- Closes the gap between a robot's arm and its torso, so that fingers and eyes don't reach the shoulder's works. It turns with the arm.
- Datum: the shoulder axis, and the flat seat on the arm; depth goes toward the torso.
- Torso: a round opening, 71.2 mm across. Its curved skin lies 5 to 14 mm from the seat, depending on the place.
- Inside it: a steel disc 54 mm across, and a shaft flange 31 mm across that passes through to the arm. The disc lies 5.8 mm from the seat and half covers the heads of the hub's screws, so it goes on after them.
- Also inside it, but standing still while the hub turns: an angle sensor, 12 to 19 mm from the seat, whose lead tab reaches 30.8 mm from the axis; and a 6 mm stop pin, 20 mm from the axis, that ends 3.5 mm from the seat.
- Two 2.9 mm screws, 27 mm above and below the axis, are driven from the torso's side and pull the hub against the arm.
- Turns 110° in all; no load beyond a child's fingers.
- 2,000 a year, one piece for both sides.

A plain disc would leave the gap open, so the hub is a cup whose wall enters the torso. The skin is up to 14 mm away; a depth of 19 mm still leaves about 5 mm of overlap there. At 69 mm across, the lip has 1.1 mm of room all round, too little for a fingertip.

At 2,000 a year a small mould pays, and ABS in black needs no paint. The wall is 2 mm at the lip and the floor 2.5 mm. The outside widens by 0.6 mm toward the lip and the inside by 0.8 mm, so the cup leaves the mould freely.

The floor has a 31.4 mm eye for the shaft's flange and two 3.4 mm screw holes. The screw heads bear inside the cup, out of sight. Inside, it is 64 mm across at its narrowest, which clears the 54 mm disc. The sensor's tab comes closest to the wall: the cup is 64.7 mm across there and turns round a tab that needs 61.5 mm, which leaves 1.6 mm. The stop pin ends 1 mm short of the floor, and passes the screw heads with about 1.2 mm of room. It is alike on both sides of its axis, so left and right share it.

CAD program (FreeCAD, mm):

```python
"""Shoulder hub. The dark cup that closes the gap between arm and torso; z points to the torso from the seat on the arm, and x is upright, through both screws."""

import FreeCAD as App
import Part
from FreeCAD import Vector

NECK_Y = -20  # the shoulder, neck and nod axes lie in this plane
SHOULDER_Z = 705
HUB_D = 69
CLEAR = {2.5: 2.9, 3: 3.4, 4: 4.5, 5: 5.5, 6: 6.6}  # ISO 273 clearance holes
HUB_T = 2.5
HUB_DEPTH = 19
SHAFT_FLANGE = (31, 8)
HUB_SCREWS = [(NECK_Y, SHOULDER_Z + s * 27) for s in (1, -1)]

eye = SHAFT_FLANGE[0] / 2 + 0.2
points = [(eye, 0), (HUB_D / 2 - 0.3, 0), (HUB_D / 2, HUB_DEPTH), (HUB_D / 2 - 2, HUB_DEPTH), (HUB_D / 2 - 2.4, HUB_T), (eye, HUB_T)]
profile = Part.Face(Part.makePolygon([Vector(x, 0, z) for x, z in points + points[:1]]))
hub = profile.revolve(Vector(0, 0, 0), Vector(0, 0, 1), 360)
for _, z in HUB_SCREWS:
    hub = hub.cut(Part.makeCylinder(CLEAR[3] / 2, 3 * HUB_T, Vector(z - SHOULDER_Z, 0, -HUB_T)))

result = hub
Part.show(result)
```
